Each jaw of a log grapple hangs on a pivot pin. This arm ties the outer part of the jaw's cross tube to that pin.

Requirements, measured from the pin axis with x outward and y up, jaw open:
- Pin: 39.8 mm diameter, standing still in the arm. Its head, 54 mm across, or a 48 mm washer bears on the arm's outer face.
- Cross tube: 50 mm outside, axis at x = 70, y = 3.
- Two 5 mm plates run from the tube, sloping 25 degrees down outward. Square to the slope, one lies 22 to 27 mm above the tube axis, the other 20 to 25 mm below. The arm must tie into both; their slots may reach 42 and 38 mm from the tube axis.
- Along the pin, from the jaw's middle: the body's bush ends at 124 mm and the nearest tine starts at 142.5 mm. Keep 1 mm of end play.
- Load at the pin: 35 kN in any direction square to it.
- Outdoors, muddy; 600 a year.

The 35 kN may act across the arm, so bending between pin and tube decides the section. At the tube's near edge, 45 mm from the pin, the arm is about 68 mm deep. In 12 mm plate that gives 35 kN × 45 mm / (12 × 68² / 6) = 170 MPa, well inside S355's 355.

The outline is laser-cut. A 35 mm radius round the 40 mm pin hole leaves 15 mm of wall and a full seat for the pin's head. Round the tube the radius is 34 mm, with a 50.4 mm hole that slides over the tube for welding.

The tail runs on past the tube, 42 mm down the slope. It stands 6 mm proud of the upper plate. Its lower edge passes through the lower one, by about 9 mm beside the tube and running out to nothing on the rounded heel, so both can be welded to its faces.

The pin hole is drilled and reamed in the welded jaw, in line with the other arms. Cut to size beforehand, it would move with the welds. Both mouths have a 1 mm lead-in for the pin.

The part in build123d (millimetres):

```python
"""Outer arm."""

from math import acos, atan2, cos, degrees, hypot, radians, sin
from build123d import *

WELD_GAP = 0.2                     # a side, where one piece is slid into another and welded
LEAD_IN = 1
PIN_D = 40
OUTER_ARM_T = 12


def polar(radius, angle, centre=(0, 0)):
    return centre[0] + radius * cos(radians(angle)), centre[1] + radius * sin(radians(angle))


TUBE_AT = (70, 3)
TUBE_D = 50
BRACE_SLOPE = 25
ARM_TAIL = 42
ARM_R = 34
BOSS_R = 35
HEEL_R, HEEL_DROP = 20, 8
ON_FLOOR = (Align.CENTER, Align.CENTER, Align.MIN)


def belt(circles):
    """The face inside a line that runs clockwise round circles (x, y, r); r = 0 is a corner, r < 0 a hollow."""
    runs = []
    for (x0, y0, r0), (x1, y1, r1) in zip(circles, circles[1:] + circles[:1]):
        side = degrees(atan2(y1 - y0, x1 - x0) + acos((r0 - r1) / hypot(x1 - x0, y1 - y0)))
        runs.append((polar(r0, side, (x0, y0)), polar(r1, side, (x1, y1)), side))
    with BuildSketch() as sketch:
        with BuildLine():
            for (x, y, r), (_, arrive, before), (leave, on, after) in zip(circles, runs[-1:] + runs, runs):
                if r:
                    sweep = -((before - after) % 360) if r > 0 else (after - before) % 360
                    ThreePointArc(arrive, polar(r, before + sweep / 2, (x, y)), leave)
                Line(leave, on)
        make_face()
    return sketch.sketch


def turned(profile):
    """A solid about z from its corners (r, z)."""
    with BuildPart() as part:
        with BuildSketch(Plane.XZ):
            Polygon(*profile, align=None)
        revolve(axis=Axis.Z)
    return part.part


def pin_bore(d, length):
    """The room of a bore from z = 0 to length, with a lead-in at both mouths."""
    r = d / 2
    return turned([(0, 0), (r + LEAD_IN, 0), (r, LEAD_IN), (r, length - LEAD_IN), (r + LEAD_IN, length), (0, length)])


def on_brace(along, above):
    """A place measured from the cross tube, along the brace's slope and square to it."""
    return polar(above, 90 - BRACE_SLOPE, polar(along, -BRACE_SLOPE, TUBE_AT))


ARM_BOSS = [(0, 0, BOSS_R), (32, 110, -78)]
ARM_END = [(*TUBE_AT, ARM_R), (*on_brace(ARM_TAIL - 5, 28), 5), (*on_brace(ARM_TAIL - HEEL_R, -HEEL_DROP), HEEL_R)]
circles = [*ARM_BOSS, *ARM_END]
thickness = OUTER_ARM_T
bores = [((0, 0), PIN_D)]
cross_hole = None

edge, rooms = belt(circles), [Pos(*at) * pin_bore(d, thickness) for at, d in bores]
with BuildPart() as part:
    with BuildSketch():
        add(edge)
        with Locations(TUBE_AT):
            Circle(TUBE_D / 2 + WELD_GAP, mode=Mode.SUBTRACT)
    extrude(amount=thickness)
    add(rooms, mode=Mode.SUBTRACT)
    if cross_hole:
        at, angle, d, reach = cross_hole
        with Locations(Plane((*at, thickness / 2), z_dir=(*polar(1, angle), 0))):
            Cylinder(d / 2, reach + 2, align=ON_FLOOR, mode=Mode.SUBTRACT)

result = part.part
```
